- The body of a vacuum reservoir in a glass lifter. It keeps suction in reserve if the pump stops.
- Volume: at least 4.8 litres, at up to 0.9 bar below the air outside.
- Room in the housing: 480 mm long including end plates and their feet, 130 mm wide, and from 12 to 175 mm above the floor, but only to 168 mm under the battery charger, which starts 55 mm from the middle of the length, on the side away from the vacuum switch.
- Ends: flat plates welded on, which also hold the tank down.
- Top: two threaded ports are welded in, each with a spigot 17.8 mm in diameter and 3 mm long. Measured from the middle of the length, the hose port is at 0 and the vacuum switch at 110 mm to one side, both on the centreline.
- Moist air inside; must be leak-tight.
- 200 a year.

A round tank would waste the corners of this flat space, so the shell is rectangular tube, 100 x 150 x 3 mm in S235, sawn to 400 mm. It holds 9.4 x 14.4 x 40 cm = 5.4 litres and leaves 80 mm of the length for the end plates' feet.

Flat walls have to resist the air outside. Taken as a strip clamped at the corners, the 144 mm side sees 0.09 MPa × 144² ÷ 12 = 156 Nmm per mm of length. In a 3 mm wall that is 104 MPa, under half of the yield. By the same sum a 2 mm wall would reach about 240 MPa, which leaves no reserve.

Using tube leaves only the end seams and the two ports to weld tight. The port holes are 18 mm, 0.2 mm over the spigots, so the ports centre themselves before welding. Each spigot is as long as the wall is thick and ends flush inside.

The model, in FreeCAD:

```python
"""Tank shell."""

import FreeCAD as App
import Part
from FreeCAD import Vector

TANK_BOX = (100, 150, 3, 6)
TANK_L = 400
TANK_HOLE = 18
TANK_PORTS = (0, -110)


def rounded_bar(width, height, radius, length):
    """A bar along X, centred on the origin, with its long edges rounded."""
    bar = Part.makeBox(length, width, height, Vector(-length / 2, -width / 2, -height / 2))
    long_edges = [e for e in bar.Edges if e.BoundBox.XLength > length / 2]
    return bar.makeFillet(radius, long_edges)


def box_section(width, height, wall, radius, length):
    outer = rounded_bar(width, height, radius, length)
    # the inner bar runs out past both ends
    inner = rounded_bar(width - 2 * wall, height - 2 * wall, radius - wall, length + 2 * wall)
    return outer.cut(inner)


shell = box_section(*TANK_BOX, TANK_L)

# ports through the top wall only
width, height, wall, radius = TANK_BOX
for x in TANK_PORTS:
    shell = shell.cut(Part.makeCylinder(TANK_HOLE / 2, 3 * wall, Vector(x, 0, height / 2 - 2 * wall)))

result = shell
Part.show(result)
```
